Eight small rollers carry the carriage of a linear guide, 4,800 a year.

Requirements:
- It runs on a hardened 4 mm wire with a ground flat about 2.1 mm wide. The flat stands 0.7 mm proud of the aluminium rail and lies 7.5 mm from the roller's centre.
- It turns on 15 loose needles, 1.5 x 7.8 mm, round a ground pin of 5.83 mm h5.
- On each side a hardened disc, 10 mm outside, 6 mm bore, 0.5 mm thick, keeps the needles in. The discs need centring on the roller.
- The pocket round it is 9.2 mm wide and leaves 8.2 mm of radius at the middle; its four corners are rounded to 3.2 mm.
- The floor of the rail's vee passes 8 mm from the roller's centre, at 45° to its axis.
- Load up to 1.1 kN; 250 mm/s; 1,000 km of travel.
- Light dust; greased once at assembly.

The track sees the hardest duty: 1.1 kN on a line 2.1 mm long and 7.5 mm in radius gives about 1.6 GPa. That calls for bearing steel, so the roller is turned from 100Cr6 with stock, hardened to 60 HRC, then ground in bore and groove.

The track is 15 mm across and 2.4 mm wide, a little wider than the wire's flat. Rims of 15.8 mm stand on either side and straddle the wire. They reach 0.4 mm below its flat and clear the rail by 0.3 mm.

The bore is 8.85 mm H6: pin, two needles and 0.02 mm, which gives 0.02 to 0.04 mm of running clearance. The race is 8 mm wide for the 7.8 mm needles. A recess 10.2 mm across and 0.3 mm deep in each face centres a disc. Roller and discs then measure 9.0 mm, leaving 0.2 mm in the pocket. The hub is narrowed to 12 mm beside the 5 mm rim: at 15.8 mm its ends would cut 0.6 mm into the vee's floor and foul the pocket's corners.

The part in OpenSCAD (millimetres):

```openscad
// Roller. A recess in each face centres a cover disc.

$fn = 96;

roller_d = 15.8;
track_d = 15;
rim_w = 5;
hub_d = 12;
hub_w = 8.6;
hub_r = 0.6;
track_w = 2.4;
track_mouth = 3.6;
needle_d = 1.5;
race_w = 8;
pin_hole = 5.8;
pin_d = pin_hole + 0.03;
race_d = pin_d + 2 * needle_d + 0.02;  // ground H6: 0.02 to 0.04 of running clearance
disc_recess = 10.2;

// A closed outline from its half on the positive side of the second coordinate.
function both_flanks(half) = concat(
    half,
    [for (i = [len(half) - 1 : -1 : 0]) [half[i][0], -half[i][1]]]
);

// The fillet between the hub and the rim's face, as (diameter, z).
function hub_fillet() = [
    for (i = [0 : $fn / 4])
        let (a = 180 + 360 * i / $fn)
        [hub_d + 2 * hub_r * (1 + cos(a)), rim_w / 2 + hub_r * (1 + sin(a))]
];

// One half of the outside, from the hub's face to the track, as (diameter, z).
function roller_profile() = concat(
    [[hub_d, hub_w / 2]],
    hub_fillet(),
    [
        [roller_d, rim_w / 2],
        [roller_d, track_mouth / 2],
        [track_d, track_w / 2]
    ]
);

// A piece revolved about Z from (diameter, z) points.
module turned(profile) {
    rotate_extrude()
        polygon([for (p = profile) [p[0] / 2, p[1]]]);
}

module roller() {
    turned(both_flanks(concat(
        [
            [race_d, race_w / 2],
            [disc_recess, race_w / 2],
            [disc_recess, hub_w / 2]
        ],
        roller_profile()
    )));
}

roller();
```
